Five circuit boards, about 2 kg with their parts, must be held in front of the power stage of a sealed inverter. x runs from the middle, z up. Support: eight M4 pillars at x ±174, z 280, 396, 512, 572. The boards' M4 fixings start 10 mm before the pillar ends:
- relay: x -39, 60, 159, z 235, 401; (58, 288.5)
- PV: x -153, -61, z 277, 401
- control: x -1, 79, 159, z 423, 517
- supply: x -159, -23, z 423, 504, 585
- output: x -1, 42.5, 159, z 533; x -1, 96, 159, z 586

Ribbons 64 and 20 mm wide pass through at (92, 548) and (27, 412). Wire bundles run up both sides and the face and must be tied. An M5 earth lug lands at (-76, 245). Room: x ±200, z 205 to 608; the way in, from the front, is an opening at x ±182, z 217 to 629. We build 20,000 yearly.

One plate serves all five boards: 2 mm aluminium 5052, 360 wide and 376 high. The pillars stand only along its sides, 348 mm apart, so I bend its lower and upper edges back into lips 11 mm deep, which stiffen it across that span.

Press-in standoffs carry the boards, in 29 holes of 7.1 mm. The pillar screws have 5 mm holes, for play over the long pattern. The ribbons get windows 84 x 36 and 38 x 18, about 10 and 9 mm wider than each ribbon on either side, with R5 corners.

For the wires there are tie holes 6 mm in from the side edges, four left and two right, two near the top, and six pairs 9 mm apart on the face. A further 5 mm hole takes the earth stud.

All holes lie in the flat sheet, so at this volume a die pierces and blanks it in one stroke and the brake bends two lips. Inside the sealed space it needs no paint, which also keeps the earth contact bare.

CAD program (build123d, mm):

```python
"""Carrier, seen from the front: y is the brief's z; z = 0 is the plate's back, on the pillars' ends, and z runs toward the boards."""

import math
from build123d import *

SHEET = 2  # covers, tub, shroud, back cover, hanger, wall bracket and carrier
WIDE = {3: 4, 4: 5, 5: 6}  # clearance holes across bends and in long patterns
STANDOFF_D = {3: 4.2, 4: 7.1}
SINK_Z = 367
WINDOW_R = 5
SINK_SIDE_HOLES = [(s * 174, SINK_Z + (k - 2.5) * 58) for k in range(6) for s in (-1, 1)]
CARRIER_PILLARS = [hole for k, hole in enumerate(SINK_SIDE_HOLES) if k // 2 in (1, 3, 5)]
PLATE_W, PLATE_LIP, CARRIER_Z = 360, 11, (222, 598)
RELAY_AREA, PV_AREA, CONTROL_AREA, SUPPLY_AREA = (-46, 166, 228, 408), (-160, -54, 270, 408), (-8, 166, 416, 524), (-166, -16, 416, 592)
TOP_PILLARS = [(s * 174, 572) for s in (-1, 1)]
CARRIER_WINDOWS = [(50, 134, 530, 566), (8, 46, 403, 421)]
CARRIER_TIES = [(s * (PLATE_W / 2 - 6), z) for s, heights in ((-1, (245, 355, 455, 542)), (1, (245, 455))) for z in heights]  # a cable tie goes through each and round the edge
TOP_TIES = [(x, CARRIER_Z[1] - 12) for x in (-110, 110)]
FACE_TIES = [(-56, 245), (-50, 310), (-50, 378), (-12, 465), (-12, 570), (32, 565)]  # on its face, each through two holes
TIE_PAIR = [(s * 4.5, 0) for s in (-1, 1)]
HOLE_INSET = 7
RELAY_ROWS = (279, 326)
BOND_RELAY = (62, RELAY_ROWS[1])  # joins the load's neutral to earth while the grid is off
BOND_X = BOND_RELAY[0] - 4  # its earth wire runs down between the grid's relays and the generator's
OUTPUT_AREA = (-8, 166, 526, 622)
LINE_Z = 586
OUTPUT_HOLES = [(x, z) for z, between in ((OUTPUT_AREA[2] + HOLE_INSET, 42.5), (LINE_Z, 96)) for x in (OUTPUT_AREA[0] + HOLE_INSET, between, OUTPUT_AREA[1] - HOLE_INSET)]
CARRIER_STUD = (-76, 245)


def middle(area):
    return (area[0] + area[1]) / 2, (area[2] + area[3]) / 2


def sides(area):
    return area[1] - area[0], area[3] - area[2]


def turned(a, b, turn=0):
    cos, sin = math.cos(math.radians(turn)), math.sin(math.radians(turn))
    return round(a * cos - b * sin, 6), round(a * sin + b * cos, 6)


def around(origins, places):
    """The places about each origin, whose third number may turn it."""
    return [(x + a, z + b) for x, z, *turn in origins for a, b in (turned(*place, *turn) for place in places)]


def board_holes(area, columns=2, rows=2):
    across, up = (side - 2 * HOLE_INSET for side in sides(area))
    return [(area[0] + HOLE_INSET + j * across / (columns - 1), area[2] + HOLE_INSET + k * up / (rows - 1)) for j in range(columns) for k in range(rows)]


RELAY_HOLES = board_holes(RELAY_AREA, 3) + [(BOND_X, RELAY_ROWS[0] + 9.5)]
PV_HOLES = board_holes(PV_AREA)
CONTROL_HOLES = board_holes(CONTROL_AREA, 3)
SUPPLY_HOLES = board_holes(SUPPLY_AREA, rows=3)
UPPER_BOARD_HOLES = RELAY_HOLES + PV_HOLES + CONTROL_HOLES + SUPPLY_HOLES
CARRIER_STANDOFFS = UPPER_BOARD_HOLES + OUTPUT_HOLES
FACE_TIE_HOLES = TOP_TIES + around(FACE_TIES, TIE_PAIR)


def folded(plane, line, thickness):
    """The section of a sheet whose middle follows the line, bent with an inside radius of one thickness."""
    with BuildSketch(plane) as section:
        with BuildLine():
            FilletPolyline(*line, radius=1.5 * thickness)
        trace(line_width=thickness)
    return section.sketch


def plate_line(span, thickness):
    low, high = span[0] + thickness / 2, span[1] - thickness / 2
    return [(low, thickness - PLATE_LIP), (low, thickness / 2), (high, thickness / 2), (high, thickness - PLATE_LIP)]


CARRIER_HOLES = {WIDE[4]: CARRIER_PILLARS + TOP_PILLARS + CARRIER_TIES + FACE_TIE_HOLES + [CARRIER_STUD], STANDOFF_D[4]: CARRIER_STANDOFFS}
span = CARRIER_Z
thickness = SHEET
holes = CARRIER_HOLES
windows = CARRIER_WINDOWS

with BuildPart() as plate:
    extrude(folded(Plane.YZ, plate_line(span, thickness), thickness), amount=PLATE_W / 2, both=True)
    with BuildSketch():
        for d, places in holes.items():
            with Locations(*places):
                Circle(d / 2)
        for window in windows:
            with Locations(middle(window)):
                RectangleRounded(*sides(window), WINDOW_R)
    extrude(amount=thickness, mode=Mode.SUBTRACT)

result = plate.part
```
